On the forearm shell of a rehabilitation glove, a metal bracket takes the thrust of the wrist drive. Two M3 countersunk screws hold it from outside; this part receives them on the inside, where the patient's arm lies.

- The screws are 26 mm apart. They are 10 mm long and pass 4.5 mm of bracket first.
- The shell there is 5.7 mm of printed nylon, on a flat 14 mm wide. At least 2.5 mm of nylon must stay clamped.
- Nothing may stand out on the inside.
- A locating dowel midway between the screws takes the shear.
- The front screw is pulled with about 105 N, again and again, and must not work loose as the nylon creeps.
- Sweat and disinfectant reach it.
- The yearly need is 240.

Creep of the nylon is the problem, so the pull must be spread. An M3 nut would press on about 17 mm², or 6 MPa. A strip 8 mm wide bears with roughly 55 mm² round the front screw alone, or 2 MPa, and can't turn while the screws are tightened.

The plate is 34 x 8 mm with round ends and lies in a pocket of the shell. Its 2.66 mm thickness leaves 3 mm of nylon clamped and ends flush with the inside. The screws reach about 2.5 mm into it, nearly five turns of M3. In stainless steel that is ample for 105 N, and 304 also stands up to sweat.

The outline is laser-cut from sheet, then the two holes are drilled and tapped. It has no hole for the dowel, which ends above it.

The model, in CadQuery:

```python
"""Nut plate."""

import cadquery as cq

MOUNT_SCREWS = [(0, 0), (-26, 0)]
NUT_PLATE_R = 4
NUT_PLATE_T = 2.66

(x0, y0), (x1, y1) = MOUNT_SCREWS

result = (
    cq.Workplane("XY")
    .center((x0 + x1) / 2, (y0 + y1) / 2)
    .slot2D(abs(x1 - x0) + 2 * NUT_PLATE_R, 2 * NUT_PLATE_R)
    .extrude(NUT_PLATE_T)
    .cut(
        cq.Workplane("XY")
        .pushPoints(MOUNT_SCREWS)
        .circle(3 / 2)
        .extrude(NUT_PLATE_T)
    )
)
```
